Everything below the bracket of a vacuum gripper hangs from this part, 980 N at worst. With its centre as datum, four 25 mm posts with 15.9 mm spigots, 3 mm long, hang by M10 screws at (±100, ±135). Two M12 bolts at (0, ±90) pull it up with 6.25 kN each against four M6 levelling screws, which it holds at (±36, ±88). Dowels of 8 mm reach 4.5 mm into its top at (0, ±45); their pitch varies a little, and the part must tilt half a degree on them. It also takes M6 screws from above at (100, ±38), M5 screws into its left edge at y = -65 and 11, and one M5 into its rear edge at x = 30. We build 20 a year.

Threads in the edges and seats in the underside both want thickness. With 10 mm, an M5 edge thread keeps 2.5 mm on each side, and 3.5 mm post seats leave 6.5 mm below the screw heads. The blank is laser-cut 6061-T6, 225 x 295 mm, flush with the posts' outer sides. Drilling, milling and masked anodising follow.

A draw bolt between two levelling screws 72 mm apart bends the plate with 6.25 kN x 72 / 4 = 112 N m. Averaged over half the plate, less its holes, that is about 55 MPa.

The post seats are 16 mm, so the spigots locate and the screws only pull. One dowel gets an 8.1 mm round seat; the other an 8.1 x 10 mm slot, which clocks the plate whatever the pitch. Both are 6 mm deep, and their clearance allows the tilt.

The part in CadQuery (millimetres):

```python
"""Main plate."""

import math
import cadquery as cq

M5_D, M5_DRILL = 5, 4.2
M6_D = 6
CLEAR = {5: 5.5, 6: 6.6, 10: 11, 12: 13.5}  # clearance holes
EDGE = 0.5  # broken edges and lead-ins
MOUTH = 0.3  # countersink round a hole
POINT = 118  # drill point angle
BAR_Y = 135
BLIND_TAP, BLIND_DRILL = 15, 18.5  # depths of the blind M5 holes in the edges
POST_D = 25
POST_X = 100
SEAT_D = 16
SEAT_DEPTH = 3.5
THICK = 10
PLATE_W, PLATE_L = 2 * POST_X + POST_D, 2 * BAR_Y + POST_D
POSTS = [(s * POST_X, t * BAR_Y) for t in (-1, 1) for s in (-1, 1)]
DRAW_BOLTS = [(0, -90), (0, 90)]
LEVEL_SCREWS = [(s * 36, t * 88) for t in (-1, 1) for s in (-1, 1)]
DOWEL_D = 8
DOWELS = [(0, -45), (0, 45)]
DOWEL_SLIP = DOWEL_D + 0.1
DOWEL_SLOT = 10
DOWEL_DEPTH = 6
STRAP_SCREWS = [(POST_X, -38), (POST_X, 38)]
VALVE_Y = -27
VALVE_PLATE_PITCH = 76
CLIP_X = 30


def drill_point(d):
    return d / 2 / math.tan(math.radians(POINT / 2))


def hole(*steps, mouth=MOUTH, point=False):
    """A stepped hole (diameter, depth) for cutEach, down from each point and countersunk at its mouth."""
    outline, top = [(0, 0), (steps[0][0] / 2 + mouth, 0)], mouth
    for d, depth in steps:
        outline += [(d / 2, -top), (d / 2, -depth)]
        top = depth
    outline.append((0, -top - (drill_point(steps[-1][0]) if point else 0)))
    tool = cq.Workplane("XZ").polyline(outline).close().revolve(360, (0, 0, 0), (0, 1, 0)).val()
    return lambda loc: tool.moved(loc)


def tapped(d, drill, depth, drilled):
    return hole((d, depth), (drill, drilled), point=True)


top_face = cq.Workplane("XY", origin=(0, 0, THICK))
bottom_face = cq.Workplane(cq.Plane(origin=(0, 0, 0), xDir=(1, 0, 0), normal=(0, 0, -1)))
valve_face = cq.Workplane("ZY", origin=(-PLATE_W / 2, VALVE_Y, THICK / 2))
clip_face = cq.Workplane("ZX", origin=(CLIP_X, PLATE_L / 2, THICK / 2))

plate = (
    cq.Workplane("XY")
    .box(PLATE_W, PLATE_L, THICK, centered=(True, True, False))
    .edges("|Z")
    .fillet(1)
    .copyWorkplane(top_face)
    .pushPoints(DRAW_BOLTS)
    .hole(CLEAR[12])
)
plate = (
    plate.copyWorkplane(bottom_face)
    .pushPoints(POSTS)
    .cutEach(hole((SEAT_D, SEAT_DEPTH), (CLEAR[10], THICK), mouth=EDGE), True)  # seats of the standoffs
    .copyWorkplane(bottom_face)
    .pushPoints(LEVEL_SCREWS)
    .cutEach(hole((M6_D, THICK)), True)
)
plate = (
    plate.copyWorkplane(top_face)
    .pushPoints(STRAP_SCREWS)
    .cutEach(hole((M6_D, THICK)), True)
    .copyWorkplane(top_face)
    .pushPoints(DOWELS[:1])
    .cutEach(hole((DOWEL_SLIP, DOWEL_DEPTH)), True)  # the first dowel locates
)
slot_x, slot_y = DOWELS[1]
plate = (
    plate.copyWorkplane(top_face)
    .pushPoints(DOWELS[1:])
    .slot2D(DOWEL_SLOT, DOWEL_SLIP, 90)  # the second only clocks, whatever its pitch after welding
    .cutBlind(-DOWEL_DEPTH)
    .edges(
        cq.selectors.BoxSelector(
            (slot_x - DOWEL_SLOT, slot_y - DOWEL_SLOT, THICK - 0.1),
            (slot_x + DOWEL_SLOT, slot_y + DOWEL_SLOT, THICK + 0.1),
            boundingbox=True,
        )
    )
    .chamfer(MOUTH)
)
plate = (
    plate.copyWorkplane(valve_face)
    .pushPoints([(0, s * VALVE_PLATE_PITCH / 2) for s in (-1, 1)])
    .cutEach(tapped(M5_D, M5_DRILL, BLIND_TAP, BLIND_DRILL), True)  # for the valve plate
    .copyWorkplane(clip_face)
    .pushPoints([(0, 0)])
    .cutEach(tapped(M5_D, M5_DRILL, BLIND_TAP, BLIND_DRILL), True)  # for the hose clip
)

result = plate
```
